A rail or bungee pulls our survey aircraft into the air by a ring of wire up to 6 mm thick. Please design the piece that the ring catches. It must let go by itself once the cord slackens.

It sits in a slot in the nylon nose, 52.3 mm long and 6.3 mm wide, with a level floor. Measured from the slot's rear end, two 3.4 mm holes pass up through the 5 mm floor at 19 and 33 mm, for M3 x 12 screws from inside. The belly lies 6.3 mm below the floor at the rear and 2.6 mm at the front.

The pull is 220 N, forward and level. After landing the aircraft slides forward over grass. We build 30 a year.

The pull lies in one plane, so a flat profile does the whole job: 6 mm aluminium 6061-T6 plate, laser-cut, with two M3 threads tapped into its top edge.

The mouth opens aft and is 7 mm high for the 6 mm wire. Its throat has 3 mm radii, and the piece is tumbled and anodised so that the ring slides off.

The nose should take the pull, not the screws. The hook has 0.15 mm of room in front and the screws have 0.2 mm round them, so the front face touches first. After its chamfer that face is 2 mm high: 220 / (6 x 2) = 18 MPa on the nylon.

The ring pulls 9.5 mm below the seat and tries to lever the rear out. About 40 N in the rear screw and 23 N in the front one hold it. The threads are 8 mm deep for 7 mm of screw.

From its lowest point the underside ramps up to the front, so grass slides past.

CAD program (CadQuery, mm):

```python
"""Launch hook. x forward from its throat, y up from its seat; the recess in the nose takes the pull, and two screws hold it in."""

import cadquery as cq

LEAD_IN = 0.5
HOOK_THICK = 6
HOOK_BASE, HOOK_GAP, HOOK_LIP = 6, 7, 4  # from its seat downward
HOOK_REAR, HOOK_RAMP, HOOK_FRONT, HOOK_TOE = -12, 22, 40, 2.5  # from the throat forward; its height at the front
HOOK_SCREWS, HOOK_THREAD, HOOK_DRILL = (7, 21), 8, 10.5  # M3, from inside the nose


def rods(d, length):
    return (
        cq.Workplane("XZ", origin=(0, 0, HOOK_THICK / 2))
        .pushPoints([(x, 0) for x in HOOK_SCREWS])
        .circle(d / 2)
        .extrude(length)
    )


low, high = -HOOK_BASE - HOOK_GAP, -HOOK_BASE
hook = (
    cq.Workplane("XY")
    .polyline([
        (HOOK_FRONT, 0),
        (HOOK_REAR, 0),
        (HOOK_REAR, high),
        (0, high),
        (0, low),
        (HOOK_REAR, low),
        (HOOK_REAR, low - HOOK_LIP),
        (HOOK_RAMP, low - HOOK_LIP),
        (HOOK_FRONT, -HOOK_TOE),
    ])
    .close()
    .extrude(HOOK_THICK)
)
hook = hook.edges("|Z").filter(lambda e: abs(e.Center().x) < 0.1).fillet(HOOK_GAP / 2 - 0.5)
hook = (
    hook.edges("|Z")
    .filter(lambda e: e.Center().x < HOOK_REAR + 0.1 and e.Center().y < low + 0.1)
    .fillet(HOOK_LIP / 2 - 0.5)
)
hook = (
    hook.edges("|Z")
    .filter(lambda e: abs(e.Center().x - HOOK_RAMP) < 0.1 and e.Center().y < low - HOOK_LIP + 0.1)
    .fillet(8)
)
hook = hook.edges("|Z").filter(lambda e: e.Center().y > -0.1).chamfer(LEAD_IN)
hook = hook.cut(rods(3, HOOK_THREAD)).cut(rods(2.5, HOOK_DRILL))

result = hook
```
